- Pivot pin for the levelling links of a palletizing robot. It is fixed in a lug on one side and carries a link's eye overhung on the other.
- Datum: the lug's outer face, where the pin goes in.
- Lug: 60 mm bore, 60 mm long, with an M10 set screw at mid-length. There is room for a head up to 94 mm across.
- Eye: 60 mm wide, starting at 62 mm. It holds two taper roller bearings of 40 mm bore, whose cones back at 70.25 and 113.75 mm.
- A lip seal for a 60 mm shaft, 8 mm wide, starts at 62 mm.
- An end cap with a 26 × 8 mm spigot and one central M10 screw clamps the outer cone, over a shim of about 0.3 mm.
- Load: up to 11 kN at the eye's middle, with slow swinging.
- Four per robot, 600 a year.

The overhung load stresses the pin most where the bearing journal begins: 11 kN × 21.75 mm / 6280 mm³ = 38 MPa. That is low, so fits and wear decide the rest.

The pin is turned from 42CrMo4 bar, already tempered to 30 HRC. Seat, seal land and journal are ground in one set-up, which keeps them concentric.

One 59.96 mm diameter serves both as the slip fit in the lug and as the seal's running surface. It ends in a shoulder for the first cone. The 40.01 mm journal is a light fit, so the cap's screw can draw the outer cone on.

A 90 × 4 mm head stops the pin at the right depth. The set screw enters a groove 12 mm wide and 2 mm deep, so any burr stays below the sliding surface.

The journal ends at 113.45 mm, 0.3 mm short of the outer cone's back. The shim fills that gap and sets the preload.

The part in CadQuery (millimetres):

```python
"""Link pin."""

import cadquery as cq

PITCH = {4: 0.7, 5: 0.8, 6: 1, 8: 1.25, 10: 1.5, 12: 1.75, 16: 2}

EYE_WIDTH = 60
EYE_GAP = 2
PIVOT_BEARING = (40, 80, 19.75, 18, 16)  # bore, outside, width, cone, cup
LINK_SEAL = (60, 80, 8)
LOCK_GROOVE = (12, 2)
LINK_SHIM = (26, 37, 0.3)
EYE_SHOULDER = 2  # half the rib between the two cups of a link eye
LIGHT_FIT = 0.01  # k5: on the journal, as a screw draws the cones on
SLIP = 0.04
LINK_PIN_HEAD, CAP_SPIGOT = (90, 4), (26, 8)
CAP_T = EYE_WIDTH / 2 - EYE_SHOULDER - PIVOT_BEARING[2]

CONE_SEAT = EYE_WIDTH + EYE_GAP + CAP_T  # from a link pin's head to its first cone
CAP_SEAT = EYE_WIDTH + EYE_GAP + EYE_WIDTH - CAP_T
PIN_END = CAP_SEAT - LINK_SHIM[2]  # the cap is screwed hard on the shim, and just preloads the cones
LINK_PIN_FITS = (LINK_SEAL[0] - SLIP, PIVOT_BEARING[0] + LIGHT_FIT)  # ground: seat with the seal's land, journal
PIN_GROOVE_R = LINK_SEAL[0] / 2 - LOCK_GROOVE[1]


def link_pin_profile():
    head, land, journal = (d / 2 for d in (LINK_PIN_HEAD[0], *LINK_PIN_FITS))
    near, far = ((EYE_WIDTH + way * LOCK_GROOVE[0]) / 2 for way in (-1, 1))
    return [
        (0, -LINK_PIN_HEAD[1]), (head - 0.5, -LINK_PIN_HEAD[1]), (head, 0.5 - LINK_PIN_HEAD[1]), (head, 0),
        (land, 0), (land, near), (PIN_GROOVE_R, near), (PIN_GROOVE_R, far), (land, far),
        (land, CONE_SEAT - 1.5), (land - 1, CONE_SEAT), (journal, CONE_SEAT),
        (journal, PIN_END - 1), (journal - 1, PIN_END), (0, PIN_END),
    ]


casting = cq.Workplane("XZ").polyline(link_pin_profile()).close().revolve(360, (0, 0), (0, 1))

# cap spigot
spigot_depth = CAP_SPIGOT[1] + 1
piece = casting.faces(">Z").workplane().hole(CAP_SPIGOT[0], spigot_depth)

# cap screw
screw, thread_depth = 10, 22
lead = PITCH[screw]
tap_drill = round(screw - lead + 0.01, 1)
piece = (
    piece
    .faces(">Z").workplane(offset=-spigot_depth).hole(screw, thread_depth)
    .faces(">Z").workplane(offset=-spigot_depth).hole(tap_drill, thread_depth + 3 * lead)
)

result = piece
```
